On a lifting carriage, a telescopic arm unit has to stand out sideways. This part is the level seat between the two. Origin: the middle of the carriage's upright face, at seat height; y points away from the carriage.

- Carriage face: 280 mm wide, from 63 mm below the seat to 117 above. Two 5 mm locating pins stand out of it at x = ±110, 5 mm below the seat.
- Arm unit: 130 mm wide, y 27 to 157, and longer than the seat. It takes M6 screws from below at x = ±60 and ±175, y = 47 and 137, and has 6 mm pins at x = ±150, y = 47.
- Two 15 mm brackets support the seat from below at x = ±128.
- Nothing may stand out beyond y = 160; cables pass there.
- Load: 50 kg, lifted at 5 m/s², and 350 N m of tipping along x.
- 60 a year.

Tipping along x decides the length. With the outer screws 350 mm apart, 350 N m becomes 1.0 kN up at one end and down at the other. The plate is 400 mm long, so these screws keep 25 mm of edge.

It is 10 mm S235, because the brackets are welded to it. The 50 kg, lifted at 5 m/s², press with another 0.74 kN, half of it at each end. From a bracket's side to the outer screws is 40 mm, so at the lower end 1.37 kN bends it with 55 N m. Over 157 × 10 mm this is 21 MPa, and S235 yields at 235. The 10 mm also leave room for the 5 mm pin holes in the back edge, at mid-thickness.

The plate is laser-cut from 12 mm stock, with 2 mm to spare at the back edge, and welded first. Then top and back edge are milled to size and square to each other, since they set the arm's direction, and the pin holes are reamed.

Depth is 157 mm, level with the arm unit's far side. Corners are R8, and the outline has a 0.3 mm chamfer for the hands.

The part in build123d (millimetres):

```python
"""Shelf."""

from typing import NamedTuple
from build123d import *

SWING_POSE = 7
EDGE_BREAK = 0.3  # milled
DECK_Z = 625
DISC_TOP = 103
CARRIAGE_T = 40
CARRIAGE_Y = 105
SHELF_L = 400
SHELF_T = 10
SHELF_DOWEL_X, MODULE_DOWEL_X, MODULE_SCREW_Y = 110, 150, 45
ARM_Y, MODULE_Z = 237, 205
MODULE_W = 130
SHELF_DEPTH = ARM_Y + MODULE_W / 2 - CARRIAGE_Y - CARRIAGE_T
CLEARANCE = {3: 3.4, 4: 4.5, 5: 5.5, 6: 6.6, 8: 9, 10: 11, 12: 13.5}
CAP = "ISO4762"
UP = (0, 0, 1)
DOWN = (0, 0, -1)
REARWARD = (1, 0, 0)
FAR = (0, 1, 0)
BOTH = (-1, 1)


def facing(frame, point, out, along=None):
    """A place in a frame whose z axis points out."""
    return frame * Plane(origin=point, z_dir=out, x_dir=along or (FAR if out[0] else REARWARD)).location


def within(at, places):
    return [at.inverse() * place for place in places]


COLUMN = Rot(0, 0, SWING_POSE) * Pos(0, 0, DECK_Z + DISC_TOP)
MODULE = COLUMN * Pos(0, ARM_Y, MODULE_Z)
SHELF_AT = COLUMN * Pos(0, CARRIAGE_Y + CARRIAGE_T, MODULE_Z)
SHELF_DOWELS = [facing(SHELF_AT, (i * SHELF_DOWEL_X, -10, -SHELF_T / 2), FAR) for i in BOTH]
MODULE_DOWELS = [MODULE * Pos(i * MODULE_DOWEL_X, -MODULE_SCREW_Y, -SHELF_T) for i in BOTH]


class Screws(NamedTuple):
    """Like screws that do one job. A seat is where a head bears, with z out of the work."""

    name: str
    body: str
    standard: str
    d: int
    length: int
    seats: list

    def first(self, count):
        return self._replace(seats=self.seats[:count])


FASTENERS = []


def screws(name, body, standard, d, length, frames, points, out=UP):
    frames = frames if isinstance(frames, list) else [frames]
    outs = out if isinstance(out, list) else [out] * len(points)
    FASTENERS.append(Screws(name, body, standard, d, length, [facing(frame, p, o) for frame in frames for p, o in zip(points, outs)]))
    return FASTENERS[-1]


MODULE_SCREWS = screws("Module screw", "carriage", CAP, 6, 20, MODULE, [(x, j * MODULE_SCREW_Y, -SHELF_T) for x in (-175, -60, 60, 175) for j in BOTH], DOWN)
CUT = Mode.SUBTRACT
ON_BASE = (Align.CENTER, Align.CENTER, Align.MIN)


def outline(*corners):
    """A face through corners (u, v), or (u, v, radius) where the corner is round."""
    face = Face(Wire.make_polygon([c[:2] for c in corners]))
    for radius in {c[2] for c in corners if len(c) > 2}:
        face = face.fillet_2d(radius, [face.vertices().sort_by_distance(c[:2])[0] for c in corners if c[2:] == (radius,)])
    return face


def mirrored(*corners):
    """The corners of one half, and then those of the other."""
    return [*corners, *((-c[0], *c[1:]) for c in reversed(corners))]


def barrel(d, z0, z1, *places, mode=Mode.ADD):
    """A cylinder from z0 to z1 along the z axis of each place."""
    with Locations(*[(p if isinstance(p, Location) else Pos(*p)) * Pos(0, 0, min(z0, z1)) for p in places or [(0, 0)]]):
        Cylinder(d / 2, abs(z1 - z0), align=ON_BASE, mode=mode)


def clear(at, *sets):
    """Clearance holes under the heads."""
    for s in sets:
        barrel(CLEARANCE[s.d], -s.length, 0, *within(at, s.seats), mode=CUT)


def dowel_holes(at, d, z0, z1, dowels):
    """Reamed holes; z runs along each dowel from its first end."""
    barrel(d, z0, z1, *within(at, dowels), mode=CUT)


def break_edges(plate):
    """The outline of a plate, on its top and its underside."""
    faces = plate.faces().sort_by(Axis.Z)
    chamfer(faces[0].outer_wire().edges() + faces[-1].outer_wire().edges(), EDGE_BREAK)


with BuildPart() as shelf:
    with BuildSketch():
        add(outline(*mirrored((SHELF_L / 2, 0, 8), (SHELF_L / 2, SHELF_DEPTH, 8))))
    extrude(amount=-SHELF_T)
    break_edges(shelf)
    clear(SHELF_AT, MODULE_SCREWS)
    dowel_holes(SHELF_AT, 5, 0, 22, SHELF_DOWELS)
    dowel_holes(SHELF_AT, 6, 0, SHELF_T, MODULE_DOWELS)

result = shelf.part
```
